- Joins the magnet ring of an outer-rotor motor to its shaft: 2.2 N m, 3,180 rpm.
- Datum: the rear face of its web; levels run forwards.
- Shaft: 5.02 mm, with a 1.5 mm cross pin at −1.25 and a shoulder at 8.5.
- Bearing: 8 mm bore, level 3.1 to 8.1, must slide on. A wave spring (8.2 × 10.5 mm) pushes it from level 2.6.
- Steel yoke: 64.2 mm bore with a 0.3 mm chamfer at its rear end, 67.6 mm outside, starting at 1.8.
- 28 magnets, 5.8 mm wide and 1.3 mm thick, stand inside the yoke from level 5.2 and need even spacing.
- Fixed neighbours: a tube of 47 mm ending at 1.6, a stator of 61 mm, and a plate at −0.4 with a 13 mm hole.
- An encoder pinion follows at −2.
- Low inertia matters. 1,500 a year.

Low inertia and a magnet ring both speak for aluminium: it is light and doesn't short the magnets' flux. 7075-T6 is turned on both sides, then milled.

Only 2 mm lie between tube and plate, so the web is 1.2 mm thick and clears them by 0.4 mm each. Six 15 mm windows lighten it. The hub reaches forward as a 7.99 mm journal on which the bearing slides. Under the journal the bore is 5.05 mm and bonded, since a press fit there would swell it; behind, it is 5 mm and grips the shaft. A slot in the 11 mm rear boss takes the cross pin.

The yoke is pressed on a 64.24 mm spigot. Past the yoke's chamfer 2.1 mm of the spigot bear, and the bond carries 2,190 / (π × 64.2 × 2.1 × 32.1) = 0.16 MPa. Above the spigot a thin crown has 28 slots, each 6 mm wide. Every magnet stands on a slot's floor, and the teeth between space them without a separate jig.

The part in CadQuery (millimetres):

```python
"""Rotor disc. Pressed on the shaft behind its journal, and bonded under it, where a press would swell it. Origin: middle of the web's rear face"""

import math
import cadquery as cq

FLANGE_D = 30
RECESS_D = 13
EDGE, LEAD_IN = 0.2, 0.3
GLUE_GAP = 0.05
PRESS = 0.04
JOURNAL_SLIP = 0.01
FRONT_BEARING, REAR_BEARING = (FLANGE_D, 42, 7), (35, 44, 5)  # 6806, 6707: the bearings of the actuator's output
NOSE_BEARING = (5, RECESS_D, 4)
HUB_BEARING = (8, 16, 5)
NEEDLE_CAGE = (4, 7, 7)
THRUST_WASHER = (4.05, 8, 0.3)
WAVE_SPRING = (8.2, 10.5, 0.15)
WAVE_FITTED = 0.5
PLANET_W = NEEDLE_CAGE[2]
PLANET_PLAY = 0.1
NOSE_SHOULDER = 1
CARRIER_COLLAR = 0.5
SHAFT_D = NOSE_BEARING[0]
SUN_W = 8.8
CROSS_PIN_D = 1.5
POLES = 28
SHEET_T, SHEETS = 0.35, 34
STACK = SHEET_T * SHEETS
ROTOR_D = 67.6
YOKE_BORE = 64.2
DISC_WEB, DISC_COLLAR, DISC_SPIGOT, DISC_RIM_BORE = 1.2, 1.8, 4.2, 62
DISC_BOSS_D, DISC_BOSS_H, DISC_PAD_D, DISC_PAD_H = 11, 2, 26, 2.2
CROWN_D, CROWN_H, CROWN_SLOT = 64, 7, 6  # its teeth stand between the magnets and space them
WINDOW_D, WINDOW_PCD, WINDOW_COUNT = 15, 42, 6
LIP_T = 0.5
Z_SEAL = -2.3  # Z_ levels run from the actuator's mounting face, 26.1 in front of the origin; most are the rear face of their part
Z_FRONT_BEARING = Z_SEAL - LIP_T - FRONT_BEARING[2]
Z_STATOR_SEAT = -9
Z_DISC = -26.1
Z_GEAR_FRONT = Z_FRONT_BEARING
Z_GEAR_REAR = Z_GEAR_FRONT - PLANET_W - PLANET_PLAY - 2 * THRUST_WASHER[2]
Z_NOSE_BEARING = Z_GEAR_FRONT + NOSE_SHOULDER
Z_REAR_BEARING = Z_GEAR_REAR - CARRIER_COLLAR - REAR_BEARING[2]
Z_STATOR = Z_STATOR_SEAT - STACK
HUB_JOURNAL = HUB_BEARING[0] - JOURNAL_SLIP
BONDED_BORE = SHAFT_D + GLUE_GAP
DISC_H = Z_REAR_BEARING - WAVE_FITTED - Z_DISC
HUB_H = Z_NOSE_BEARING - SUN_W - Z_DISC
CROWN_FLOOR = Z_STATOR - Z_DISC


def chamfered(corners):
    """(diameter, z) corners; one with a third number gives the two ends of a chamfer of that size."""
    points = []
    for k, (d, z, *size) in enumerate(corners):
        if not size:
            points.append((d, z))
            continue
        for other in (corners[k - 1], corners[(k + 1) % len(corners)]):
            part = size[0] / math.hypot((other[0] - d) / 2, other[1] - z)
            points.append((d + (other[0] - d) * part, z + (other[1] - z) * part))
    return points


def section(*corners):
    """Half the section of a round piece, to revolve about Z."""
    return cq.Workplane("XZ").polyline([(d / 2, z) for d, z in chamfered(corners)]).close()


spigot, journal = YOKE_BORE + PRESS, HUB_JOURNAL
disc = section(
    (SHAFT_D, -DISC_BOSS_H), (DISC_BOSS_D, -DISC_BOSS_H, EDGE), (DISC_BOSS_D, 0), (ROTOR_D, 0, EDGE), (ROTOR_D, DISC_COLLAR),
    (spigot, DISC_COLLAR), (spigot, DISC_SPIGOT), (CROWN_D, CROWN_FLOOR - EDGE), (CROWN_D, CROWN_H), (DISC_RIM_BORE, CROWN_H), (DISC_RIM_BORE, DISC_WEB),
    (DISC_PAD_D, DISC_WEB), (DISC_PAD_D, DISC_PAD_H), (WAVE_SPRING[1], DISC_PAD_H), (WAVE_SPRING[1], DISC_H), (journal, DISC_H), (journal, HUB_H, LEAD_IN),
    (BONDED_BORE, HUB_H, LEAD_IN), (BONDED_BORE, DISC_H), (SHAFT_D, DISC_H),
).revolve(360, (0, 0, 0), (0, 1, 0))

# each magnet stands on the floor of a slot
slots = (
    cq.Workplane("XY", origin=(0, 0, CROWN_FLOOR))
    .polarArray(CROWN_D / 2, 0, 360, POLES)
    .rect(CROWN_D - DISC_RIM_BORE + 2, CROWN_SLOT)
    .extrude(CROWN_H)
)
windows = (
    cq.Workplane("XY")
    .polarArray(WINDOW_PCD / 2, 0, 360, WINDOW_COUNT)
    .circle(WINDOW_D / 2)
    .extrude(2 * DISC_WEB, both=True)
)
# slot for the cross pin
pin_slot = (
    cq.Workplane("XY", origin=(0, 0, -DISC_BOSS_H))
    .rect(2 * DISC_BOSS_D, CROSS_PIN_D)
    .extrude(CROSS_PIN_D)
)

result = disc.cut(slots).cut(windows).cut(pin_slot)
```
